- Drives a valve actuator's wheel, and must hold it still when power fails. Positions run along this part's axis from the wheel's centre, front positive.
- Wheel: bronze, 28 teeth, module 2, right-hand, axis 40 mm away; 28:1 is needed.
- Two angular contact bearings, 12 × 32 × 10 mm: −64 to −54 and 41.5 to 51.5 mm. They share a straight 32 mm bore, through which this part goes in from the front.
- Spur gear: 12 mm bore, 68.3 to 85.3 mm, with a 3 mm cross pin at 81.8 mm.
- Lip seal for a 12 mm shaft: 87.7 to 94.7 mm.
- By hand: a 6 mm hexagon key from the front.
- Thrust: 140 N m / 28 mm = 5 kN; 8.4 kN at an estimated 235 N m stall.
- Seven turns in 40 s, greased for life.
- 3,000 a year.

Holding without power decides the thread. One start gives 28:1, and on a 24 mm pitch diameter its lead angle is atan(2 / 24) = 4.8 degrees. It locks as long as friction stays above about 0.08.

The thread is 28 mm over its tips, so it passes through the 32 mm bearing bore. At both ends it slopes down to a 16 mm shank, where the threading tool runs out. The shank's ends are the shoulders that press on the bearings.

The journals are ground to 12.01 mm for a tight fit. Ahead of the front bearing the shaft drops to 11.97 mm, so that bearing and gear slip over the lip seal's track.

The hexagon socket is 7 mm deep, with its pilot ending 2.7 mm short of the cross-pin hole.

I turn it from 42CrMo4 and nitride it, as the flanks slide on bronze under 5 kN. Nitriding hardly distorts them, so they are polished instead of ground.

The part in build123d (millimetres):

```python
"""Worm. One right-hand start, 4.8 degrees: it locks itself. Its +z is the actuator's front."""

from math import pi, radians, tan
from build123d import *

CUT = Mode.SUBTRACT
EASY = 0.03
CENTRE = [(0, 0)]
BULKHEAD_Y = -52
DRIVE_T = 10
DRIVE_HUB_L = 7
CROSS_PIN_D = 3
WORM_MODULE = 2
WORM_D = 24
WORM_L = 30
LEAD = pi * WORM_MODULE
WORM_TIP, WORM_ROOT = WORM_D + 2 * WORM_MODULE, WORM_D - 2.5 * WORM_MODULE
FIRST_Y = -57.9
GEAR_STEP = 5.2
DRIVE_Y = FIRST_Y - 2 * GEAR_STEP
CROSS_PIN_Y = DRIVE_Y - DRIVE_T - DRIVE_HUB_L / 2
JOURNAL_D = 12
BEARING_T = 10
BEARING_Y = 54
SHANK_D = 16
SHIM_T = 0.5
COLLAR = -BULKHEAD_Y - SHIM_T - BEARING_T
WORM_END, KEY_AF, KEY_DEEP = -94.5, 6, 7  # socket for an ISO 2936 key: seven turns clockwise close the valve
KEY_PILOT, JOURNAL_K6 = (KEY_AF + 0.1, KEY_DEEP + 1.5), JOURNAL_D + 0.01
TRACK_D, TRACK_FROM = JOURNAL_D - EASY, COLLAR + BEARING_T + 1  # the front bearing slips over the lip seal's track
RUN = 0.04


def level(z, x=0, y=0):
    return Plane((x, y, z), (1, 0, 0), (0, 0, 1))


def right(x, y=0, z=0):
    return Plane((x, y, z), (0, 1, 0), (1, 0, 0))


def turned(points, axis=Axis.Z, at=(0, 0, 0), mode=Mode.ADD):
    """Revolves (radius, place) points about Z or Y."""
    with BuildSketch(Plane.XZ if axis == Axis.Z else Plane.XY) as section:
        Polygon(*points, align=None)
    add(Pos(at) * revolve(section.sketch, axis, mode=Mode.PRIVATE), mode=mode)


def rounds(plane, places, d, length, mode=Mode.ADD):
    with BuildSketch(plane) as circles:
        with Locations(*places):
            Circle(d / 2)
    extrude(circles.sketch, length, mode=mode)


def holes(plane, places, d, depth):
    rounds(plane, places, d, -depth, CUT)


# The flanks are nitrided, which hardly moves them, and polished in place of grinding
journal, shank, tip, root = JOURNAL_K6 / 2, SHANK_D / 2, WORM_TIP / 2, WORM_ROOT / 2
tail, nose, run = -BEARING_Y - BEARING_T, -WORM_END, WORM_L / 2 + tip - shank
gap = [(r, LEAD / 4 + (r - WORM_D / 2) * tan(radians(20))) for r in (root, tip + 0.3)]
with BuildPart() as one_turn:
    with BuildSketch(Plane.XZ):
        Polygon(*[(r, -w) for r, w in gap], *gap[::-1], align=None)
    sweep(path=Edge.make_helix(LEAD, LEAD, WORM_D / 2), is_frenet=True)
with BuildPart() as worm:
    turned([(0, tail), (journal - 0.5, tail), (journal, tail + 0.5), (journal, -BEARING_Y), (shank, -BEARING_Y), (shank, -run),
            (tip, -WORM_L / 2), (tip, WORM_L / 2), (shank, run), (shank, COLLAR), (journal, COLLAR), (journal, TRACK_FROM),
            (TRACK_D / 2, TRACK_FROM), (TRACK_D / 2, nose - 1), (journal - 0.5, nose), (0, nose)])
    for k in range(-4, 3):
        add(Pos(0, 0, (k + 0.5) * LEAD) * one_turn.part, mode=CUT)
    holes(level(nose), CENTRE, *KEY_PILOT)
    with BuildSketch(level(nose)):
        RegularPolygon((KEY_AF + RUN) / 2, 6, major_radius=False)
    extrude(amount=-KEY_DEEP, mode=CUT)
    holes(right(shank, 0, -CROSS_PIN_Y), CENTRE, CROSS_PIN_D, SHANK_D)

result = worm.part
```
